Two wheels turn side by side on a fixed axle of 79.97 mm diameter, held between two fork legs. At one end, the outer wheel's bearing cone ends 147.5 mm from the fork's middle. A lip seal for a 100 mm shaft runs between 151 and 163 mm, and the leg, with a 100 mm bore, stands from 175 to 200 mm. Beyond it a nut on the axle sets the bearings' play. Design the piece that fills the space round the axle here, so that the play doesn't depend on the welded fork's width. Through it the leg carries up to 133 kN, when a bump leaves only the outer wheel on the floor. Wheel speed is about 11 rpm in a dusty shop, and 60 are needed a year.

One plain ring can do three jobs: pass the nut's pull to the bearing cone, give the seal a running surface and seat the axle in the leg.

Its length is 56.5 mm, from the cone to 204 mm, so it ends 4 mm outside the leg. The nut therefore presses on the ring and never on the fork, whatever the welding has done to its width.

The outside is 99.8 mm, which slides through the leg's 100 mm bore and suits the seal. The bore of 80.1 mm slips over the axle with 0.13 mm of play. In the leg it bears 133,000/(25 × 99.8) = 53 MPa.

C45 tube, turned and blackened, is strong enough for that, and the seal's slow rubbing doesn't call for a hardened surface. Chamfers of 1 mm on all rims help it past the seal's lip.

The part in FreeCAD (millimetres):

```python
"""Caster sleeve. z = 0 is its end at the bearing cone, 147.5 mm from the fork's middle; z points outward, to the nut."""

import FreeCAD as App
import Part
from FreeCAD import Vector

FORK_T = 25
CASTER_W = 160  # width of each wheel
TWIN = CASTER_W / 2 + 5  # the middle of each wheel from the middle of the fork
FORK_IN = CASTER_W + 15
CASTER_BEARING = (80, 125, 29)
CONE_S = CASTER_W / 2 - 17.5
LAND_D = 100  # the lands of the caster's seals
FORK_OUT = FORK_IN + FORK_T

LAND_FIT = LAND_D - 0.2
STACK_S = TWIN + CONE_S
AXLE_NUT_S = FORK_OUT + 4
bore = CASTER_BEARING[0] + 0.1
outside = LAND_FIT
length = AXLE_NUT_S - STACK_S
edge = 1

ring = Part.makeCylinder(outside / 2, length)
ring = ring.cut(Part.makeCylinder(bore / 2, length))
ring = ring.makeChamfer(edge, [e for e in ring.Edges if isinstance(e.Curve, Part.Circle)])

result = ring
Part.show(result)
```
